If the air supply fails, a spring must shut the chamber off from its pump. The poppet does the sealing.

Heights count from the flat seat it closes upward against, with the valve shut. The seat surrounds a 20 mm drain hole, and the bore below it is 34 mm. The poppet opens 6 mm downward and seals with a 21 x 2.5 O-ring.

A welded steel bellows, 10 mm inside and 22 mm outside, joins it at z = -8. Below that its stem runs in a bush of 8 mm bore, z = -47 to -35, and through an 8 x 2 O-ring at z = -69. The piston that drives it is 7 mm thick with an M5 thread, and its top stands at z = -74.

The spring pushes up with 132 N when shut; air on the piston pulls down with 360 N. Pressure in a vented chamber can push the poppet open with 27 N. It works in vacuum and corrosive exhaust gas. Quantity: 150 a year.

The poppet must stay shut on spring force alone: 132 - 27 = 105 N still press the seal when the vented chamber pushes against it.

Head and stem are turned from one bar of 316L, which welds to the bellows and stands the exhaust gas. The head is 30 mm across, so it carries the O-ring outside the 20 mm drain and keeps 2 mm clear of the bore all round. The O-ring's groove is 1.9 mm deep and leaves 0.6 mm of cord proud, so rubber meets the seat before metal does. The ring is bonded in, because the rush of air at pump-down could lift it out.

Under the head, a step 22 mm across and 2 mm high gives the bellows its weld rim.

The stem is 7.96 mm, to slide in the 8 mm bush. It ends in a shoulder that takes the spring's push from the piston, and an M5 thread 7 mm long. If the seal sticks, 360 - 132 = 228 N pull on the thread's 3.8 mm neck: 228 / 11.3 = 20 MPa.

The model, in OpenSCAD:

```openscad
// Valve poppet. Origin on the sealing face; the O-ring is bonded into its groove, and the piston is screwed on with thread sealant.

$fn = 96;
eps = 0.01;

COARSE = [[3, 0.5], [4, 0.7], [5, 0.8], [6, 1], [7, 1], [8, 1.25]];  // metric pitches
VALVE_SEAT = 63;
STEM_BUSH = [8, 10, 12];
POPPET_GROOVE = [10.65, 13.85, 1.9];
POPPET_T = 8;
PISTON_Z = -18;
PISTON_T = 7;
VALVE_BELLOWS = [10, 22];
POPPET_D = 30;

POPPET_SHOULDER = PISTON_Z + PISTON_T - VALVE_SEAT;

stem = STEM_BUSH[0] / 2 - 0.02;
tip = POPPET_SHOULDER - PISTON_T;
inner = POPPET_GROOVE[0];
outer = POPPET_GROOVE[1];
deep = POPPET_GROOVE[2];

// The profile of a male thread, from the relief at its shoulder to the chamfer at its tip.
function threaded_end(d, shoulder, tip) =
    let (pitch = lookup(d, COARSE),
         root = d / 2 - 0.75 * pitch,
         step = tip > shoulder ? pitch : -pitch)
    [[root, shoulder], [root, shoulder + 1.5 * step], [d / 2, shoulder + 2.25 * step],
     [d / 2, tip - 0.75 * step], [root, tip]];

// Revolves a profile of [radius, height] about z.
module turned(profile) {
    rotate_extrude() polygon(profile);
}

module ring(r0, r1, z0, z1) {
    turned([[r0, z0], [r1, z0], [r1, z1], [r0, z1]]);
}

module poppet() {
    difference() {
        turned(concat(
            [[0, 0], [POPPET_D / 2, 0], [POPPET_D / 2, 2 - POPPET_T],
             [VALVE_BELLOWS[1] / 2, 2 - POPPET_T], [VALVE_BELLOWS[1] / 2, -POPPET_T], [stem, -POPPET_T],
             [stem, POPPET_SHOULDER + 1], [stem - 0.4, POPPET_SHOULDER]],
            threaded_end(5, POPPET_SHOULDER, tip),
            [[0, tip]]));
        ring(inner, outer, -deep, eps);
    }
}

poppet();
```
